- Closes the gap between a transceiver cage and the chassis panel electrically, on all four sides.
- Datum: the cage's mouth edge (y 0) and the board's top face (z 0), in mm.
- Cage: 14.5 wide, z 0.2 to 9.65, outer corner radius 0.5, stainless, 0.25 thick.
- Panel: opening 15.25 wide and centred, z -0.4 to 10.0, ±0.1 in height; rear face at y 3.5 ±0.3. The cage enters it from behind, mouth first.
- A latch 5 wide works in the middle of the cage's underside. Pressed, it dips 0.3 below the cage at y 2.5 and its lip comes down ahead of that.
- The cage's outside is clear back to y 7.5.
- Dry indoor air, -55 to +85 °C.
- 200,000 a year.

The gap is 0.375 mm at the sides, 0.35 above and 0.6 below, so the contact has to be thin and still springy. I take 0.05 mm 301 spring foil, stamped in a progressive die with the fingers formed first, then folded into a ring that slides over the mouth. The band starts 0.2 mm behind the edge and can be laser-spotted to the cage.

Five arched fingers stand above, five below and three on each side. Their crests lie at y 4.55, behind the panel, which therefore bears on the slope and slides on easily. Free heights follow the unequal gaps: 0.9 mm above, 1.15 below, 0.675 at the sides. At the worst panel position about 0.1 mm of squeeze remains.

Slots are closed at both ends, so a bar joins the fingertips and none stands loose. Reliefs part the groups at the corners. Underneath, a 6 mm notch runs to y 2.5 for the latch, and the foil goes on behind it.

CAD program (FreeCAD, mm):

```python
"""EMI collar. y 0 is the cage's mouth edge; z 0 lies 3 mm below the board's top face."""

import math

import FreeCAD as App
import Part
from FreeCAD import Vector

T = 0.25  # the cage's strip
BAY_W = 14
BAY_H = 8.95
TAIL_L = 3
STANDOFF = 0.2
SEAM = 0.02
SIDE = BAY_W / 2 + T
FLOOR = TAIL_L + STANDOFF
ROOF = FLOOR + BAY_H + 2 * T
LATCH_W = 5
LATCH_GAP = 0.5
FOIL, FOIL_R, KNEE_R = 0.05, 0.2, 0.4
BAND_FRONT, BAND_BACK, FINGER_ROOT = 0.2, 1.85, 1.5
BEZEL_W, BEZEL_H, BEZEL_DROP = 15.25, 10.4, 0.4  # SFF-8432 bezel opening, and how far it reaches below the board's top face (INF-8074)
SILL = TAIL_L - BEZEL_DROP  # its lower edge lies further from the cage than its upper, so the lower fingers stand higher
TOP_SQUEEZE, SIDE_SQUEEZE = 0.55, 0.3  # the crests stand this far beyond it; the bezel bears on the slope before them
ARCH = [(FINGER_ROOT, 0), (1.75, 0), (3.1, 0.65), (4.55, 1), (5.7, 0.65)]  # y, and share of the crest's height
TOP_FINGERS, SIDE_FINGERS = (12.9, 5, 2.87), (7.9, 3, 2.65)  # width of the group, count, pitch
SLOT_W, SLOT_FRONT, SLOT_BACK = 0.35, 1.9, 4.35  # the slots end just short of the root's and the crest's bend
UNDER_FRONT, UNDER_BAR = 2.5, 0.4  # under the latch the foil starts behind the lip, with a bar before its slots

X, Y, Z = Vector(1, 0, 0), Vector(0, 1, 0), Vector(0, 0, 1)


def rounded(box, axis, r):
    """A box with its four edges along the axis filleted."""
    edges = [e for e in box.Edges if abs(e.tangentAt(e.FirstParameter).dot(axis)) > 0.99]
    return box.makeFillet(r, edges)


def folded(points, t, r):
    """Section of a strip that is folded along its middle line; r: one inside radius for each bend."""
    ways = [(b - a).normalize() for a, b in zip(points, points[1:])]
    sides = [Vector(0, -w.z, w.y) * (t / 2) for w in ways]
    section = [Part.LineSegment(p + s, p - s) for p, s in ((points[0], sides[0]), (points[-1], sides[-1]))]

    # One face of the strip, then the other
    for hand in (1, -1):
        start = points[0] + sides[0] * hand
        for i, radius in enumerate(r):
            corner = points[i + 1]
            half = ways[i].getAngle(ways[i + 1]) / 2
            reach = (radius + t / 2) * math.tan(half)
            inward = (ways[i + 1] - ways[i]).normalize()
            centre = corner + inward * ((radius + t / 2) / math.cos(half))
            a = corner - ways[i] * reach + sides[i] * hand
            b = corner + ways[i + 1] * reach + sides[i + 1] * hand
            section.append(Part.LineSegment(start, a))
            section.append(Part.Arc(a, centre - inward * (a - centre).Length, b))
            start = b
        section.append(Part.LineSegment(start, points[-1] + sides[-1] * hand))
    edges = Part.sortEdges([s.toShape() for s in section])[0]
    return Part.Face(Part.Wire(edges))


def slot(x, front, back, width):
    """Cutter for a round-ended slot along y, 1 mm to each side of the plane z = 0."""
    r = width / 2
    a, b = Vector(x - r, front + r, -1), Vector(x + r, front + r, -1)
    c, d = Vector(x + r, back - r, -1), Vector(x - r, back - r, -1)
    outline = [
        Part.Arc(a, Vector(x, front, -1), b),
        Part.LineSegment(b, c),
        Part.Arc(c, Vector(x, back, -1), d),
        Part.LineSegment(d, a),
    ]
    return Part.Face(Part.Wire([s.toShape() for s in outline])).extrude(Z * 2)


def fingers(width, count, pitch, height, notch=0):
    """A group of arched fingers over the plane z = 0, joined by a bar at their free end; height: from the cage to the crest; notch: width left open for the latch's lip."""
    arch = [Vector(-width / 2, y, share * (height - FOIL)) for y, share in ARCH]
    group = folded(arch, FOIL, (FOIL_R, KNEE_R, KNEE_R)).extrude(X * width)
    for i in range(count - 1):
        slot_x = (i - (count - 2) / 2) * pitch
        front = UNDER_FRONT + UNDER_BAR if abs(slot_x) < notch / 2 else SLOT_FRONT
        group = group.cut(slot(slot_x, front, SLOT_BACK, SLOT_W))
    if notch:
        lip = Part.makeBox(notch, 2 * UNDER_FRONT, 2, Vector(-notch / 2, -UNDER_FRONT, -1))
        group = group.cut(rounded(lip, Z, 0.3))
    return group


x, top, under, notch = SIDE + FOIL / 2, ROOF + FOIL / 2, FLOOR - FOIL / 2, LATCH_W + 2 * LATCH_GAP
beside, seam = BEZEL_W / 2 - SIDE + SIDE_SQUEEZE, -TOP_FINGERS[0] / 2 - 0.1
above, below = SILL + BEZEL_H - ROOF + TOP_SQUEEZE, FLOOR - SILL + TOP_SQUEEZE
middle = (top + under) / 2
groups = [
    (App.Placement(Vector(0, 0, top), App.Rotation()), *TOP_FINGERS, above),
    (App.Placement(Vector(0, 0, under), App.Rotation(Y, 180)), *TOP_FINGERS, below, notch),
]
groups += [
    (App.Placement(Vector(hand * x, 0, middle), App.Rotation(Y, hand * 90)), *SIDE_FINGERS, beside)
    for hand in (1, -1)
]

# Band round the mouth, open for the latch's lip; its ends butt on the underside, by the corner at -x
bore = Part.makeBox(2 * SIDE, BAND_BACK - BAND_FRONT, ROOF - FLOOR, Vector(-SIDE, BAND_FRONT, FLOOR))
collar = Part.makeBox(
    2 * (SIDE + FOIL),
    BAND_BACK - BAND_FRONT,
    ROOF - FLOOR + 2 * FOIL,
    Vector(-SIDE - FOIL, BAND_FRONT, FLOOR - FOIL),
)
collar = rounded(collar, Y, FOIL_R + FOIL).cut(rounded(bore, Y, FOIL_R))
for centre, width in ((seam - SEAM / 2, SEAM), (0, notch)):
    gap = Part.makeBox(width, 2 * UNDER_FRONT, 2 * FOIL, Vector(centre - width / 2, -UNDER_FRONT, under - FOIL))
    collar = collar.cut(gap)

# Fingers on all four faces, between reliefs; the lower group runs on under the latch
for place, width, *sizes in groups:
    relief = Part.makeBox(width + 0.4, 1, 2 * FOIL, Vector(-(width + 0.4) / 2, FINGER_ROOT, -FOIL))
    relief = rounded(relief, Z, 0.1)
    relief.Placement = place
    group = fingers(width, *sizes)
    group.Placement = place
    collar = collar.cut(relief).fuse(group)

result = collar.removeSplitter()
Part.show(result)
```
